- One of two halves that wrap a robot's wire harness where it branches behind the elbow. It closes round wires that are already laid.
- Datum: the middle of the waist, on the plane where the halves meet. Forward and up are positive.
- A hinged clamp, 72 mm inside and 15 mm wide, holds the closed pair at the datum.
- A 23 mm bundle enters 47 mm forward and 117 mm below, leaning 30° from upright.
- A 13 mm bundle leaves 47 mm forward and 158 mm above, upright. A 4.8 mm cable tie closes the pair at each end.
- Between waist and top the wires fan out and need a room at least 120 mm across. A third branch leaves through the other half.
- The arm shakes it all day; dust, damp, grease.
- 1,000 a year.

The wires are laid first, so the boot can't be a sleeve. Split along the plane of the branches, each half is an open shell without undercuts. It presses in a plain two-plate mould and pulls straight out. Chloroprene stands grease and weather and stays flexible.

The wall is 4 mm along the front and the rear, measured square to the outside. If it were measured across each section, it would be thinner where the shell slopes steeply: under 2 mm on the front of the shoulder above the waist, and about 2 mm just under the upper cuff. It would then cure unevenly. The room's sections are round like the outside's, so at the sides the wall grows to as much as 5 mm near the waist. The other half's designer is asked to draw the same outside and room, so that the rims meet. The waist is 72 mm outside and 24 mm long, which gives the 15 mm clamp a straight seat with some to spare. Inside it leaves 64 mm, so the clamp holds the boot and doesn't crush the wires.

Above the waist the shell swells to 138 mm, or 130 mm inside, and then narrows to the upper cuff. Below, it bulges to 90 mm and tapers to the lower one. The round sections blend into each other, and into the waist and the cuffs. If they only met these, the inside would turn at a bare edge, by over 50° at the upper cuff, and the shaken wires would rub on it. The outside is hollow at these places and the wall adds its 4 mm to the hollow's radius, so the wires rest on no bend tighter than that.

Both cuffs are 16 mm long, enough for a tie. Their bores are 13 and 23 mm, so they close snugly on the bundles.

The model, in CadQuery:

```python
"""Right boot half, on the -Y side. The datum, the middle of the waist, lies at x = -123, z = 168."""

import cadquery as cq

LIMB = 23
BRANCH = 13
BOOT_WALL, BOOT_WAIST, WAIST_AT, WAIST_LONG = 4, 72, (-123, 168), 24
BOOT_TRUNK = [(WAIST_AT[0], WAIST_AT[1] - WAIST_LONG / 2, 0, BOOT_WAIST), (-114, 138, -4, 86), (-107, 120, -10, 88), (-102, 100, -18, 90), (-92, 78, -27, 68), (-80, 58, -30, LIMB + 2 * BOOT_WALL)]  # x, z, lean, across
BOOT_POUCH = [(WAIST_AT[0], WAIST_AT[1] + WAIST_LONG / 2, 0, BOOT_WAIST), (-116, 194, 0, 84), (-98, 212, 0, 120), (-85, 240, 0, 138), (-83, 270, 0, 120), (-80, 298, 0, 76), (-76, 318, 0, BRANCH + 2 * BOOT_WALL)]
BOOT_CUFFS, CUFF_LONG = [(BOOT_TRUNK[-1], -1), (BOOT_POUCH[-1], 1)], 16  # the row that each stands on, and its way from there
ROW_STEPS, LOFT_STEP = 96, 12  # fine steps from row to row, and from section to section of the loft


def boot_place(row):
    return cq.Location((row[0], 0, row[1]), (0, 1, 0), row[2])


def boot_spot(row, x, z):
    """A spot given in a row's own frame."""
    return cq.Vector(*(boot_place(row) * cq.Location((x, 0, z))).toTuple()[0])


def boot_rows():
    """The outside in fine steps from the lower cuff's end to the upper one's, on curves that run smoothly into waist and cuffs and never overshoot a row."""
    ends = [boot_spot(row, 0, way * CUFF_LONG) for row, way in BOOT_CUFFS]
    first, last = [(spot.x, spot.z, *row[2:]) for spot, (row, _) in zip(ends, BOOT_CUFFS)]
    rows, fine = [first, *BOOT_TRUNK[::-1], *BOOT_POUCH, last], []
    steps = [((b[0] - a[0]) ** 2 + (b[1] - a[1]) ** 2) ** 0.5 for a, b in zip(rows, rows[1:])]
    rates = [[(v - u) / h for u, v in zip(a, b)] for a, b, h in zip(rows, rows[1:], steps)]
    slopes = [rates[0], *([2 * p * q / (p + q) if p * q > 0 else 0 for p, q in zip(a, b)] for a, b in zip(rates, rates[1:])), rates[-1]]
    for k, h in enumerate(steps):
        for i in range(ROW_STEPS):
            t = i / ROW_STEPS
            fine.append([(1 + 2 * t) * (1 - t) ** 2 * a + t * (1 - t) ** 2 * h * p + t * t * (3 - 2 * t) * b + t * t * (t - 1) * h * q
                         for a, b, p, q in zip(rows[k], rows[k + 1], slopes[k], slopes[k + 1])])
    return [*fine, last]


def reach(frame, line, side, wall):
    """From a section's middle to the room's front (side 1) or rear (-1), a wall away from every spot on the outside's line there."""
    spots = [(side * (spot - frame.origin).dot(frame.xDir), (spot - frame.origin).dot(frame.zDir)) for spot in line]
    return min(x - (wall * wall - z * z) ** 0.5 for x, z in spots if abs(z) < wall)


def boot_shape(wall):
    """The boot's outside, or with a wall its room. The wall is measured square to the outside."""
    rows, sections = boot_rows(), []
    lines = [[boot_spot(row, side * row[3] / 2, 0) for row in rows] for side in (1, -1)]  # front and rear
    for k in range(0, len(rows), LOFT_STEP):
        place, near = boot_place(rows[k]), slice(max(k - ROW_STEPS, 0), k + ROW_STEPS)
        front, rear = [reach(cq.Plane(place), line[near], side, wall) if wall else rows[k][3] / 2 for side, line in zip((1, -1), lines)]
        circle = cq.Wire.makeCircle((front + rear) / 2, cq.Vector(0, 0, 0), cq.Vector(0, 0, 1))
        sections.append(circle.moved(place * cq.Location(((front - rear) / 2, 0, 0))))
    return cq.Workplane(obj=cq.Solid.makeLoft(sections))


right_side = cq.Workplane("XZ").rect(1000, 1000).extrude(200)

result = boot_shape(0).cut(boot_shape(BOOT_WALL)).intersect(right_side)
```
